The operator's control box stands on a box-section post. This part joins the post to the back of a conveyor's side plate.

Datum: the post's foot, on its centre line; x to the right seen from the front, z up.

- Post: 80 mm wide, welded on
- Side plate: top edge at z = 133; M6 threads at x = -68 and 70, z = 11 and 80
- A guide rail bracket shares the part: M6 threads behind it at x = 120, z = 75 and 105
- Screw heads standing on the side plate: 9.5 mm at (86, 119), 10.5 mm at (174, 101.5)
- Keep clear: a 20 mm spacer at (179, 44), and everything below z = -5
- Load: 7 kg, 490 mm forward of the joint, plus a 100 N hand pull forward at z = 821
- Wet hall; ten a year

The box leans forward, so the joint tips about the side plate's top edge and pulls on the lower screws. The pull gives 69 N m and the weight 34. Taken by the lower pair alone, 122 mm below that edge, this is about 420 N a screw.

Those screws stand about 28 mm from the post, so the plate bends between them. At 7.94 mm thick it sees some 22 MPa over a 50 mm strip; 3 mm sheet would see about 150 and give with every press of a button.

It is a flat laser-cut piece of stainless, 158 mm high, so the post has a long weld. An arm to the right carries the rail bracket, and its lower edge steps up to z = 66 to pass over the spacer. Two 13 mm holes drop over the screw heads, so the plate lies flat.

The model, in CadQuery:

```python
"""Post plate. x runs from the conveyor's left end and z from the floor: the post's foot, the brief's datum, is at x = 1486, z = 720.
The side plate's outer face is y = 0, and the post stands on y = 7.94."""

import cadquery as cq

BED_SCREW = 9
NARROW_BED = 848  # height of the slider bed
NARROW_LENGTH = 1800
NARROW_BED_SCREWS = [228 + 224 * k for k in range(7)]
NARROW_TIES = [(140 + 304 * k, 821.5) for k in range(6)] + [(22, 705), (NARROW_LENGTH - 22, 705)]
GUIDE_SCREWS = (795, 825)
GUIDES = (((598, 1606), 408, 1640), ((200, 1606), -5, 1798))  # front and rear: brackets, ends of the rod
POST_FOOT = 720
POST_PLATE_T = 7.94
POST_SCREWS = [(x, z) for x in (1418, 1556) for z in (731, 800)]
CLEARANCE = {3: 3.4, 4: 4.5, 5: 5.5, 6: 6.6, 8: 9, 10: 11}


def post_plate_clears():
    return [(x, NARROW_BED - BED_SCREW) for x in NARROW_BED_SCREWS if 1400 < x < 1672] + [(x, z) for x, z in NARROW_TIES if 1400 < x < 1672]


# x, z and corner radius
corners = [(1400, POST_FOOT, 6), (1580, POST_FOOT, 6), (1600, 786, 10), (1672, 786, 6), (1672, 878, 14), (1400, 878, 14)]

base = (
    cq.Workplane("XZ", origin=(0, POST_PLATE_T, 0))
    .polyline([(x, z) for x, z, r in corners])
    .close()
    .extrude(POST_PLATE_T)
)
for x, z, r in corners:
    base = base.edges("|Y").edges(cq.selectors.NearestToPointSelector((x, POST_PLATE_T / 2, z))).fillet(r)

base = (
    base.copyWorkplane(cq.Workplane("XZ"))
    .pushPoints(POST_SCREWS + [(GUIDES[1][0][1], z) for z in GUIDE_SCREWS])
    .hole(CLEARANCE[6])
    .copyWorkplane(cq.Workplane("XZ"))
    .pushPoints(post_plate_clears())
    .hole(13)  # over the heads of the conveyor's screws
)

result = base
```
